A drone's camera tilts on two stub axles that pass through the round cheeks of its bracket. The axle ends are in plain view and need covers, which also help to keep the camera centred.

- Axle: 4 mm across up to 0.1 mm beyond the cheek's outer face, then 3 mm across for another 1.5 mm.
- Cheek: 13 mm across, with a 4.2 mm bore that should be hidden and kept from grit.
- The cover turns with the axle through 90° and must not rub hard on the cheek.
- Fingers and bag linings brush over it, so it should have no sharp edge.
- It is fitted last, from outside, and needn't come off again.
- 120,000 a year.

Since it needn't come off, the cap is simply glued on the axle's 3 mm end. Its blind bore is 3.16 mm across and 1.55 deep, a little more than the axle end, so the hub's face lands on the 4 mm shoulder. That shoulder sets the 0.1 mm gap to the cheek without any gauge.

The cap is 9.6 mm across, so it covers the 4.2 mm bearing bore widely and still sits inside the cheek's outline. It stands 2.6 mm high, with a 1.2 mm radius round its outer edge for fingers and fabric.

A solid disc of that height would sink as it cools. A ring-shaped groove behind therefore separates hub and rim, and leaves about 1 to 1.2 mm of ABS everywhere. Every surface is round about one axis and opens one way, which makes the mould simple.

CAD program (OpenSCAD, mm):

```openscad
// Cheek cap. z = 0 is its back, which lands on the axle's shoulder 0.1 outside the cheek; +z points away from the cheek.

$fn = 96;

THIN = 1.0;
CAP_D = 9.6;
CAP_HIGH = 2.6;
AXLE_END_D = 3;

RIM_R = 1.2;
RIM_IN = 0.1;
RIM_LEAN = atan(RIM_IN / CAP_HIGH);

// Points of an arc about c, from angle a to angle b.
function arc(c, r, a, b, steps = 24) =
    [for (i = [0 : steps]) let (t = a + (b - a) * i / steps) c + r * [cos(t), sin(t)]];

// The rounded rim's centre, as (radius, z).
rim_centre = [
    CAP_D / 2 - RIM_IN - RIM_R / tan((90 + RIM_LEAN) / 2),
    CAP_HIGH - RIM_R
];

rotate_extrude()
    polygon(concat(
        [
            [0, CAP_HIGH],
            [0, 1.55],
            [AXLE_END_D / 2 + 0.08, 1.55],
            [AXLE_END_D / 2 + 0.08, 0],
            [AXLE_END_D / 2 + 1.05, 0],
            [AXLE_END_D / 2 + 1.1, 1.4],
            [CAP_D / 2 - 1.15, 1.4],
            [CAP_D / 2 - THIN, 0],
            [CAP_D / 2, 0]
        ],
        arc(rim_centre, RIM_R, RIM_LEAN, 90)
    ));
```
